- Goes inside a square frame tube and keeps tightened bolts from crushing its 1.2 mm walls. It also shuts both ends.
- Tube: 17.6 mm square inside, from x = -167 to x = 114. The core slides in from one end.
- M4 bolts across the tube at x = -158, -132, -106, -40, 40 and 106, each clamping with about 1 kN.
- M4 screws come down through the tube's top at x = -146 and 75. They need threads inside, in the lower half.
- Weight matters: the robot is close to its limit.
- Dry indoor use.
- One a robot, two robots a year.

Only eight places need support, so a solid filler would be mostly waste: 84 cm³ against about 16 cm³ for bosses on a thin spine. That shape, with bosses in two directions, prints in one piece in PA12.

The section is 17.3 mm, which leaves 0.15 mm a side for sliding in. When a bolt is tightened the wall moves that little and then rests on the boss. Each boss is 11 mm across with a 5 mm hole, so 1 kN presses on 75 mm² at 13 MPa, which nylon carries.

The 5 x 5 mm spine sets the bosses at their distances, so all the holes line up at once. Square plates 2 mm thick close the ends.

In the two upright bosses the 5 mm hole also takes an M4 insert, pressed in from below. The screw from above then pulls it further in, not out.

The model, in CadQuery:

```python
"""Short tube core."""

import cadquery as cq

THIN = 2
THICK = 4
PRINT_PLAY = 0.3
TUBE, TUBE_WALL, TUBE_R = 20, 1.2, 2
CORE_SIDE = TUBE - 2 * TUBE_WALL - PRINT_PLAY
CORE_INSERT = (5, 8)
FILLER_GAP_X = 114
BOX_X = 168
BOX_BOTTOM = -180
FLOOR_TOP = BOX_BOTTOM + THICK
UPPER_TUBE_Z, LOWER_TUBE_Z = -97, FLOOR_TOP + TUBE / 2
SIDE_BOLTS = [(-40, UPPER_TUBE_Z), (40, UPPER_TUBE_Z), (0, LOWER_TUBE_Z)]
WING_BOLT_X = (132, 158)
ROOF_BOLT_X = 146
SHORT_ROOF_BOLT_X = 75
BRACKET_X = 106
BOTH = (-1, 1)

BRACKET_SCREWS = [(s * BRACKET_X, z) for s in BOTH for z in (UPPER_TUBE_Z, LOWER_TUBE_Z)]


def tube_core(ends, across, upright):
    """Bosses on a spine: it shuts the tube's ends, keeps the bolts from crushing it and holds the inserts for the upright screws."""
    side = CORE_SIDE
    core = cq.Workplane("YZ", origin=(ends[0], 0, 0)).rect(5, 5).extrude(ends[1] - ends[0])

    end_profile = cq.Sketch().rect(side, side).vertices().fillet(TUBE_R)
    for x in (ends[0], ends[1] - THIN):
        core = core.union(cq.Workplane("YZ", origin=(x, 0, 0)).placeSketch(end_profile).extrude(THIN))

    for plane, row in (("XZ", across), ("XY", upright)):
        bolts = cq.Workplane(plane).pushPoints([(x, 0) for x in row])
        core = core.union(bolts.circle(5.5).extrude(side / 2, both=True))
        core = core.cut(bolts.circle(CORE_INSERT[0] / 2).extrude(side / 2, both=True))
    return core


UPPER_TUBE_BOLTS = [x for x, z in SIDE_BOLTS + BRACKET_SCREWS if z == UPPER_TUBE_Z] + [s * x for x in WING_BOLT_X for s in BOTH]
SHORT_TUBE = ((1 - BOX_X, FILLER_GAP_X), [x for x in UPPER_TUBE_BOLTS if x < FILLER_GAP_X], [-ROOF_BOLT_X, SHORT_ROOF_BOLT_X])

result = tube_core(*SHORT_TUBE)
```
